To change a camera's glass filter, the user pulls a small drawer out of a housing on a cabinet's roof, without tools. This part closes the drawer's front and is what the fingers hold. Heights are from the roof, widths from the drawer's middle.

- Drawer end: 80.5 mm wide and 15 mm high, sliding on the roof. It has M3 threads, 11 mm deep, 33 mm to each side and 7.5 mm up.
- Housing: its open end is 84 mm wide and 22 mm high outside, level with the drawer's end when shut. The part must stop against it, so that the filter comes to rest under the lens.
- It must shade the open end and must not scrape the painted roof.
- Wet gloves are usual. The pull is up to 10 N and may all be on one side edge.
- Nothing should catch a glove.
- 300 a year.

A flat plate can be handle, stop and shade at once if it is wider than the housing's open end. It is laser-cut from 2 mm steel, 100 mm wide and 22 mm high, with 2 mm corners. The laser leaves the edges sharp where the fingertips hook, so they are rounded by 0.5 mm, front and back. The plate is then painted, as bare steel would rust under wet gloves.

The plate stops against the housing's front edges. It stands out 8 mm on each side of the 84 mm housing, and fingertips hook behind these overhangs to pull it, so no separate knob is needed. The lower edge is 0.6 mm above the roof and does not scrape it; the drawer's body behind shades that gap.

Two countersunk M3 screws leave the face smooth for gloves. A standard M3 head is 5.5 mm wide, but it has a short upright rim above its cone and would stand up to 0.4 mm proud of a countersink of that width. The countersinks are therefore 6.3 mm wide, which makes them 1.45 mm deep. Sheet of 1.52 mm would keep only 0.07 mm of straight hole below them; the 2 mm sheet keeps 0.55 mm.

The worst pull is 10 N on one edge, 17 mm from the screw. Across the plate at the screw, less the 6.3 mm countersink, the stress is 10 x 17 / (15.7 x 2² / 6) = 16 MPa, which mild steel bears without bending permanently.

The model, in CadQuery:

```python
"""Drawer front, placed from the cabinet's origin: the roof is at z = 502,
the drawer's middle at y = 0 and its end at x = 157; the face looks to -x."""

import cadquery as cq

TOP = 502
FRONT_T = 2  # keeps some straight hole below the countersinks
CLEAR = {3: 3.4, 4: 4.5, 5: 5.5}
SINK = 6.3  # takes a standard M3 head with its upright rim
HOUSING_X = (157, 286)
HOUSING_H = 22
DECK = TOP + HOUSING_H
DRAWER_T = 15
DRAWER_FRONT_W = 100
EDGE_R = 0.5  # fingertips hook behind the edges; rounded before painting

DRAWER_SCREWS = [(y, 0) for y in (-33, 33)]

front = (
    cq.Workplane("YZ", origin=(HOUSING_X[0], 0, (TOP + DECK) / 2 + 0.6))
    .rect(DRAWER_FRONT_W, HOUSING_H)
    .extrude(-FRONT_T)
    .edges("|X")
    .fillet(2)
    .faces("|X")
    .edges()
    .fillet(EDGE_R)
    .faces("<X")
    .workplane(origin=(0, 0, TOP + DRAWER_T / 2))
    .pushPoints(DRAWER_SCREWS)
    .cskHole(CLEAR[3], SINK, 90, depth=2 * FRONT_T)
)

result = front
```
